Design the plate that carries a stepper motor at the end of a linear axis. Use the motor's axis and the plate's inner face as datum.

The motor has a NEMA 23 face: a boss 38.1 mm across and 1.6 mm high, and a 5 mm flange, 56.4 mm square, with holes on a 47.14 mm square for M4 x 12 screws driven from the motor's side. Its 21 mm shaft must reach at least 10 mm into a coupling that starts 1 mm beyond the inner face. The coupling, 24 mm across, is fitted through the plate.

The bed's end face lies 30 to 50 mm below the axis, and only the bed may touch the machine. Two M5 x 16 screws enter it at 40 mm below, 20 mm apart. Two 3 mm pins, pressed into the plate, sit at 33.5 mm below, 27 mm apart.

A stop block, 12 mm wide, leans on the inner face from 31 mm below the axis upward and can push with 1,200 N. Width up to 65 mm. 1,000 a year.

Boss and pins must share one true position, so the plate is milled from 6061-T6 flat bar and its seat bored. The 38.15 mm bore centres the boss and lets the 24 mm coupling through.

The shaft limits the thickness to 10 mm. I take 9 mm, which puts 11 mm of shaft in the coupling. The M4 threads run right through, and 7 mm of each screw engages. The M5 heads sink 5 mm, leaving 4 mm under them and 12 mm of screw in the bed.

Below the bore, about 11.4 mm of solid face backs the stop block, so a 1,200 N blow presses with about 9 MPa on average, and harder near the bore. The push acts up to 20.4 mm above the foot screws. Through their counterbores that is 24.5 N m / 524 mm³, about 47 MPa.

The plate is 56 mm wide and reaches 28 mm above the axis, just inside the motor's outline. It ends 0.5 mm above the bed's underside.

CAD program (CadQuery, mm):

```python
"""Motor plate."""

import cadquery as cq

AXIS_Z = 50  # height of the motor's axis above the bed's underside
EDGE = 0.4  # break of the outside edges
LEAD_IN = 0.5  # chamfer at the mouth of a seat
MOUTH = 0.2  # chamfer at the mouth of a screw hole
CLEARANCE = {2.5: 2.7, 3: 3.4, 4: 4.5, 5: 5.5}
BASE_H = 20
CORE_PITCH = 20  # between the two foot screws
FOOT_SCREW = 5  # plate to bed
DOWEL = 3  # two ISO 2338 m6 pins set the plate true to the bed: pressed in the plate, sliding in the bed
DOWEL_PITCH = 27
DOWEL_Z = 16.5
DOWEL_PRESS = 0.01
MOTOR_PITCH = 47.14
MOTOR_SCREW = 4
MOTOR_PLATE_W = 56
MOTOR_PLATE_T = 9
MOTOR_PLATE_TOP = 28  # above the axis
PILOT_BORE = 38.15  # takes the NEMA 23 boss
FOOT_CBORE = 9.5
FOOT_SINK = 5
FOOT_GAP = 0.5  # the plate ends above the bed's underside, which alone bears on the machine

FOOT_HOLES = [(side * CORE_PITCH / 2, BASE_H / 2 - AXIS_Z) for side in (-1, 1)]
DOWEL_HOLES = [(side * DOWEL_PITCH / 2, DOWEL_Z - AXIS_Z) for side in (-1, 1)]
PLATE_BOTTOM = FOOT_GAP - AXIS_Z

inner_face = cq.Workplane("XY")
outer_face = cq.Workplane("back", origin=(0, 0, -MOTOR_PLATE_T))

# The plate before its holes, about the motor's axis: the inner face on z = 0, y up.
blank = (
    cq.Workplane("XY")
    .center(0, PLATE_BOTTOM)
    .rect(MOTOR_PLATE_W, MOTOR_PLATE_TOP - PLATE_BOTTOM, centered=(True, False))
    .extrude(-MOTOR_PLATE_T)
    .edges("|Z")
    .chamfer(EDGE)
    .faces("|Z")
    .edges()
    .chamfer(EDGE)
)

# Foot and motor screws, from the outer face
plate = (
    blank.copyWorkplane(outer_face)
    .pushPoints(FOOT_HOLES)
    .cboreHole(CLEARANCE[FOOT_SCREW], FOOT_CBORE, FOOT_SINK)
    .copyWorkplane(outer_face)
    .rarray(MOTOR_PITCH, MOTOR_PITCH, 2, 2)
    .hole(MOTOR_SCREW)
    .faces("<Z")
    .edges("%CIRCLE")
    .chamfer(MOUTH)
)

# Dowels, the smallest holes, from the inner face
plate = (
    plate.copyWorkplane(inner_face)
    .pushPoints(DOWEL_HOLES)
    .hole(DOWEL - DOWEL_PRESS)
    .faces(">Z")
    .edges("%CIRCLE")
    .edges(cq.selectors.RadiusNthSelector(0))
    .chamfer(EDGE)
)

# Pilot bore, the largest hole, with a lead-in at both ends
plate = (
    plate.copyWorkplane(inner_face)
    .hole(PILOT_BORE)
    .faces("|Z")
    .edges("%CIRCLE")
    .edges(cq.selectors.RadiusNthSelector(-1))
    .chamfer(LEAD_IN)
)

result = plate
```
